- The visible frame round the lens of a small drone's camera; it also keeps the lens edge covered.
- Datum: the flat front face of the camera head, z 0, positive outward; mm.
- Head face: 18.2 x 13.4 with corner radius 3, and a lens hole of 6.7 in its middle.
- Lens: 6.6 across, its rim 0.2 behind the face, its glass about 3 across. The bezel must not shade the view.
- Loads: fingertips that tilt the camera by its front, and an occasional touch on the ground.
- It is the part buyers look at first, so the surface counts.
- One per drone, 100,000 a year.

Looks and a free view decide this piece. It is ABS from a polished cavity, glued on by its flat back. At 17 x 12.2 mm it leaves 0.6 mm of the head's face showing all round, so small errors in placing it don't make an overhang.

The plate is 1.3 mm thick, with its field sunk 0.3 mm inside a 1 mm rim. A ring 9.4 mm across stands to 1.6 mm round the lens and touches the ground before the glass does. The opening is 6.1 mm at the back, smaller than the 6.6 mm lens, so it covers the gap round it. From there it flares outward at 30° a side to about 8 mm, which keeps the edge out of the picture.

The part in FreeCAD (millimetres):

```python
"""Bezel."""

import math
import FreeCAD as App
import Part
from FreeCAD import Vector

LENS_D = 6.6
BEZEL = (17, 12.2, 2.6)


def tan(degrees):
    return math.tan(math.radians(degrees))


def rounded_box(length, width, radius, height, z=0):
    """A box centred on the Z axis, with rounded upright edges."""
    box = Part.makeBox(length, width, height, Vector(-length / 2, -width / 2, z))
    return box.makeFillet(radius, [e for e in box.Edges if e.BoundBox.ZLength > height / 2])


def post(x, y, d, root, tip, draft):
    """A round boss or core pin, d across at its tip."""
    length = abs(tip - root)
    return Part.makeCone(d / 2 + length * tan(draft), d / 2, length, Vector(x, y, root), Vector(0, 0, tip - root))


bezel = rounded_box(*BEZEL, 1.3)
bezel = bezel.cut(rounded_box(BEZEL[0] - 2, BEZEL[1] - 2, BEZEL[2] - 1, 0.3, 1.3 - 0.3))
bezel = bezel.fuse(Part.makeCylinder(LENS_D / 2 + 1.4, 1.6)).removeSplitter()
bezel = bezel.cut(post(0, 0, LENS_D - 0.6, 1.7, -0.1, 30))

result = bezel
Part.show(result)
```
